CO2 enters an incubator's chamber in short pulses. If it arrives as a plain stream it sinks, and the sensor reads wrongly. The nozzle must mix the gas with chamber air before it leaves.

- Gas: 2.7 L/min at room pressure, already filtered and throttled.
- It screws from inside the chamber into a port with an M10 × 1 thread, 11 mm deep, and seats on the port's flat face, 16 mm in diameter. The port's passage behind the thread is 9 mm.
- The collar of a neighbouring port begins 15.5 mm from the axis. The CO2 sensor in that port stands 30 mm out past the port's face, and its side is 19 mm from the axis.
- No moving parts, and nothing that a user must adjust.
- Saturated air at 37 °C, ethanol, and dry heat at 180 °C.
- It can be taken out for cleaning.
- 1,500 a year.

A jet can do the mixing by itself. I make a small venturi, turned from stainless 304 bar and drilled from both ends.

A 4 mm bore brings the gas to a throat 1 mm wide and 2 mm long. There 45,000 mm³/s pass 0.785 mm², which gives 57 m/s. The jet enters a 5 mm bore, where a 3 mm hole crosses the nozzle 3 mm after the throat. Chamber air is drawn in through both sides of it and mixes over the remaining length. By itself the CO2 would leave the 5 mm bore at only 2.3 m/s.

The throat is kept short because a 1 mm drill wanders in a long hole; the wider bores reach it from each end. These are finished with flat-bottomed drills, as modelled: ordinary 118° points, 1.2 and 1.5 mm long, would meet within the 2 mm and leave no throat.

The head is 13 mm in diameter and 24 mm long, so it seats on the port's face and clears the neighbouring collar by 9 mm. The thread is on a shank 8 mm long, with a 2 mm relief under the head so that it screws fully home. A 3 mm pin through the cross hole can turn it. The pin must be short, because of the sensor: 30 mm long and held at its middle, it reaches 15 mm from the axis and passes the sensor by 4 mm.

The model, in CadQuery:

```python
"""Nozzle. Venturi: the jet from the 1 mm throat draws chamber air through the cross hole."""

import cadquery as cq

NOZZLE_D = 13
NOZZLE_L = 24
SHANK_L = 8
THROAT = (1, 3)
CROSS_Z = 6

# M10 x 1 and its relief
body = (
    cq.Workplane("XY", origin=(0, 0, -SHANK_L))
    .circle(10 / 2).extrude(SHANK_L - 2)
    .faces(">Z").workplane().circle(8.4 / 2).extrude(2)
    .faces(">Z").workplane().circle(NOZZLE_D / 2).extrude(NOZZLE_L)
    .faces("<Z or >Z").edges().chamfer(0.7)
)

body = (
    body
    .faces("<Z").workplane().hole(4, SHANK_L + THROAT[0])
    .faces(">Z").workplane().hole(5, NOZZLE_L - THROAT[1])
    .faces(">Z").workplane().hole(1)
)

cross_hole = (
    cq.Workplane("XZ", origin=(0, 0, CROSS_Z))
    .circle(3 / 2).extrude(NOZZLE_D, both=True)
)

result = body.cut(cross_hole)
```
